- Job: keep M8 through bolts from crushing the square frame tubes of a field robot.
- Tube: 100 x 100 mm, wall 4 mm, 6063-T6 aluminium. The bolt crosses it from face to face.
- Datum is the tube's near outer face. The far wall lies from 96 to 100 mm.
- Both walls are drilled to suit this part. Bolts stand up to 25 mm off the tube's middle line, and as close as 44 mm to each other.
- A flat plate or another tube is clamped onto the near face and must lie flush on it.
- Clamping force: about 12 kN per bolt.
- Outdoors, wet soil.
- It must go in from outside, once the tube is cut and drilled.
- 360 a year.

The sleeve has to carry 12 kN past a hollow section and still go in from outside. So it enters through an enlarged hole in the near wall and seats on the inside of the far wall, which keeps a plain bolt hole. That fixes the length at 96 mm: the near end comes flush with the tube and the clamped part lies flat.

The bore is 9 mm, clearance for M8. With 14 mm outside, the section is 90 mm2, so the clamping force gives 12,000 / 90 = 133 MPa, in the sleeve and under its end on the far wall. Both alloys stand that. A larger sleeve would only cut a larger hole in the near wall.

Drawn 6061 tube already has the diameters, so the lathe only faces it to length. Aluminium in an aluminium tube also avoids a corrosion couple in wet soil.

The model, in OpenSCAD:

```openscad
// Rail sleeve.

$fn = 96;

RAIL = 100;
RAIL_WALL = 4;
CRUSH_D = 14;
outer = CRUSH_D;
bore = 9;  // clearance hole
low = RAIL_WALL - RAIL;
high = 0;
eps = 0.01;

translate([0, 0, low])
    difference() {
        cylinder(h = high - low, d = outer);
        translate([0, 0, -eps])
            cylinder(h = high - low + 2 * eps, d = bore);
    }
```
